- A finger fixed to a vertical carriage and reaching back into the body. A roller pushes it down from above; a spring pushes it up from below.
- Datum: the carriage's inner wall, with a reamed 4 mm hole 6.2 deep.
- The finger passes a window in the body, 5.5 wide and 11.95 high, starting 0.5 from the wall. The window's ends must stop the carriage after 6.95 of motion, with up to 32 N.
- Roller: 6 diameter, 2.6 wide, axis level. It touches 21 from the wall at the top of travel, with 6.5 N, and 14.7 at the bottom, with 18 N. At mid-travel the hole's axis is level with the window's middle, and the roller touches 0.5 above it. Its path must be level and must not wear.
- Spring: 6.5 outside, centred 6 from the wall, up to 19 N.
- Greased, room air. All sizes in mm.
- 500 a year.

Window and stroke give the finger's size: 11.95 − 6.95 = 5 mm round. It is 22 mm long, so the roller's furthest contact at 21 is still on it.

The roller rolls on a flat that covers the last 11 mm, 0.5 above the axis. Over 2.4 mm of line, 18 N gives about 300 MPa, light for O1 hardened to 60 HRC, so the path should stay true. A second flat underneath, 9 mm long, seats the spring. The two flats do not overlap, so 3 mm of thickness remains at each, and their corners have 1 mm radii. Between those corners, 10.75 from the wall, the finger narrows aslant to 1.9 mm. The stop's 32 N at the tip bends this neck with 32 × 11.25 = 360 N mm, about 125 MPa, which hardened O1 carries easily.

The shank is 4.03 mm for a press fit, 5.8 long, with a 3.6 mm relief at its root so that the grinding wheel can run out. Bending there is worst with the stop's 32 N at the tip: 32 × 22 + 19 × 6 = 818 N mm, or 179 MPa. The piece is turned and milled with stock, hardened, then ground on its length and on the roller's flat.

The model, in FreeCAD:

```python
"""Z pad. A hardened finger with a level, ground flat for the plunger's roller and a seat for the spring beneath. Origin on its shoulder, at the carriage's inner wall; -Z points into the body and -X up"""

import FreeCAD as App
import Part
from FreeCAD import Vector

PRESS = 0.03
LEAD_IN, LEAD_IN_L = 0.15, 0.4  # taper on what is pressed in
ROOF_H = 8.5
Z_SPRING_H = 2.5
PAD_D, PAD_FLAT, PAD_L, PAD_FLAT_L, PAD_ROOT_R = 5, 0.5, 22, 11, 1
PAD_SEAT_L = 9
PAD_SHANK_D, PAD_SHANK_L, PAD_RELIEF_D, PAD_RELIEF_W = 4, 5.8, 3.6, 1


def press_shank(d, length, tight=PRESS, lead=LEAD_IN_L):
    """A shank for a reamed seat of that diameter, with its lead-in, down from the origin."""
    radius = (d + tight) / 2
    piece = Part.makeCylinder(radius, length - lead, Vector(0, 0, lead - length))
    tip = Part.makeCone(radius - LEAD_IN, radius, lead, Vector(0, 0, -length))
    return piece.fuse(tip).removeSplitter()


def ring_groove(root_d, outer_d, width):
    """The room of a turned groove, about the origin."""
    base = Vector(0, 0, -width / 2)
    groove = Part.makeCylinder(outer_d / 2, width, base)
    return groove.cut(Part.makeCylinder(root_d / 2, width, base))


def rounded_cutter(x, z, height):
    """A block across the pad from that low corner, its edges along Y rounded."""
    block = Part.makeBox(PAD_D, 2 * PAD_D, height, Vector(x, -PAD_D, z))
    edges = [e for e in block.Edges if e.BoundBox.YLength > PAD_D]
    return block.makeFillet(PAD_ROOT_R, edges)


pad = press_shank(PAD_SHANK_D, PAD_SHANK_L).rotated(Vector(0, 0, 0), Vector(1, 0, 0), 180)
# run-out for the grinding wheel
groove = ring_groove(PAD_RELIEF_D, PAD_D, PAD_RELIEF_W)
pad = pad.cut(groove.translated(Vector(0, 0, PAD_RELIEF_W / 2)))
pad = pad.fuse(Part.makeCylinder(PAD_D / 2, PAD_L, Vector(0, 0, -PAD_L))).removeSplitter()

flat = rounded_cutter(-PAD_FLAT - PAD_D, -PAD_L - PAD_FLAT_L, 2 * PAD_FLAT_L)
seat = rounded_cutter(PAD_FLAT, Z_SPRING_H - ROOF_H - PAD_SEAT_L / 2, PAD_SEAT_L)
pad = pad.cut(flat).cut(seat).removeSplitter()

result = pad
Part.show(result)
```
